- Datum: the housing's end face, 0, positive toward the output.
- Job: the fixed outer race of a reducer's output bearing, and the seat of its seal.
- Rollers: 26, 5 mm in diameter and 4.8 mm long, alternately crossed at 45°, on a 50 mm circle at 6.
- Housing: 70 mm across, H7 bore of 57 mm with an O-ring groove 0.8 mm deep at its mouth; twelve M3 threads on a 64 mm circle, 7 mm deep, for M3 x 18 screws on 0.45 mm washers.
- Turning inside: a rotor of 49 mm up to 10.5, then a 45 mm seal track; behind the bearing, a cup of 49.6 mm that reaches forward to -2.8.
- Seal: 45 x 55 x 4 mm.
- A wide flat plate turns at 16.5 and must not rub. The ring passes through a 72 mm bore.
- Load: 5.8 kN at 16.5, any direction. Greased. 5,000 a year.

The ring stays in one piece, so the raceway has no joint or plug under load; the rollers must then go in from the inner side. It is forged in 100Cr6, turned and drilled, and only the raceway is induction hardened before grinding.

The groove's two 45° flanks start 0.5 mm outside the roller circle. A relief 1.2 mm wide at the apex frees the grinding wheel and holds grease. The bore of 51 mm clears the rotor by 1 mm and the cup by 0.7 mm.

A 57.02 mm spigot, 5 mm long, presses lightly into the housing and centres the bearing there. The body is 12 mm thick, so an M3 x 18 screw enters the housing by 5.6 mm. Between the screw holes and the bottom of the groove 1.6 mm of steel remains. The collar, 58 mm across, holds the seal and ends at 15.5, 1 mm short of the turning plate. The front edge also has a small notch.

The model, in CadQuery:

```python
"""Outer ring. Lengths run toward the output; the housing's end face, the brief's 0, lies at SEAM_Z = 21.5 here."""

import math
import cadquery as cq

EDGE = 0.4  # usual chamfer
LEAD = 0.3  # lead-in of small seats
SINK = 0.2  # chamfer at the mouth of a hole
BODY_D, SEAM_Z = 70, 21.5
CHAMBER_D = 57
RING_Z, RING_EDGE = 33.5, 0.6
COLLAR_D, COLLAR_Z = 58, 37
CENTRING_OVER = 0.02  # the middle of m6 over the nominal 57; in the H7 bore a light press of 0.005 on average, at worst 0.019 of play
SPIGOT_D, SPIGOT_H = CHAMBER_D + CENTRING_OVER, 5  # m6, ground with the raceway; it bears over 3.6
SCREW_PCD = 64
SCREW_N = 12
SCREW_HOLE = 3.4
NOTCH_ANGLE, NOTCH_L, NOTCH_DEPTH, NOTCH_R = 258, 6, 0.7, 5
RACE_D, RACE_Z = 50, 27.5
ROLLER_D = 5
RACE_GAP = 0.5  # from the roller circle to each ring's shoulder
RACE_V = ROLLER_D / math.sqrt(2)  # from the roller circle to the apex of each groove
RELIEF_W, RELIEF_H = 1.2, 0.2  # grinding relief and grease channel at the apex
SEAL_D = 55  # H8 seat
SEAL_SEAT_Z = 32.7


def turned(*corners):
    """A solid revolved about Z, through corners given as (diameter, length)."""
    points = [(d / 2, z) for d, z in corners]
    return cq.Workplane("XZ").polyline(points).close().revolve(360, (0, 0), (0, 1))


def rims(part, *places):
    """The round edges at (diameter, length)."""
    return part.edges("%CIRCLE").filter(
        lambda e: any(abs(2 * e.radius() - d) < 1e-4 and abs(e.Center().z - z) < 1e-4 for d, z in places)
    )


def through_hole(d, z0, z1):
    """What a through hole takes away, with both mouths chamfered."""
    mouth = d + 2 * SINK
    return turned((0, z0), (mouth, z0), (d, z0 + SINK), (d, z1 - SINK), (mouth, z1), (0, z1))


def outer_raceway():
    """Corners of the outer ring's V groove with its relief, from the input side on."""
    half = [(RACE_GAP, RACE_V - RACE_GAP), (RACE_V - RELIEF_W / 2, RELIEF_W / 2), (RACE_V + RELIEF_H, RELIEF_W / 2)]
    return [(RACE_D + 2 * r, RACE_Z - z) for r, z in half] + [(RACE_D + 2 * r, RACE_Z + z) for r, z in reversed(half)]


bore, back = RACE_D + 2 * RACE_GAP, SEAM_Z - SPIGOT_H
ring = turned(
    (bore, SEAL_SEAT_Z), (SEAL_D, SEAL_SEAT_Z), (SEAL_D, COLLAR_Z), (COLLAR_D, COLLAR_Z), (COLLAR_D, RING_Z), (BODY_D, RING_Z),
    (BODY_D, SEAM_Z), (SPIGOT_D, SEAM_Z), (SPIGOT_D, back), (bore, back), *outer_raceway())
ring = rims(ring, (BODY_D, RING_Z)).chamfer(RING_EDGE)
ring = rims(ring, (BODY_D, SEAM_Z)).chamfer(EDGE)
ring = rims(ring, (SEAL_D, COLLAR_Z), (COLLAR_D, COLLAR_Z), (SPIGOT_D, back), (bore, back), (bore, SEAL_SEAT_Z)).chamfer(LEAD)

screw_hole = through_hole(SCREW_HOLE, SEAM_Z, RING_Z).val()
screw_holes = (
    cq.Workplane("XY")
    .polarArray(SCREW_PCD / 2, 0, 360, SCREW_N)
    .eachpoint(lambda loc: screw_hole.moved(loc))
)
notch = (  # notch in the front edge
    cq.Workplane("XY", origin=(0, 0, RING_Z))
    .polarArray(BODY_D / 2 + NOTCH_R - NOTCH_DEPTH, NOTCH_ANGLE, 360, 1)
    .circle(NOTCH_R)
    .extrude(-NOTCH_L)
)

result = ring.cut(screw_holes).cut(notch)
```
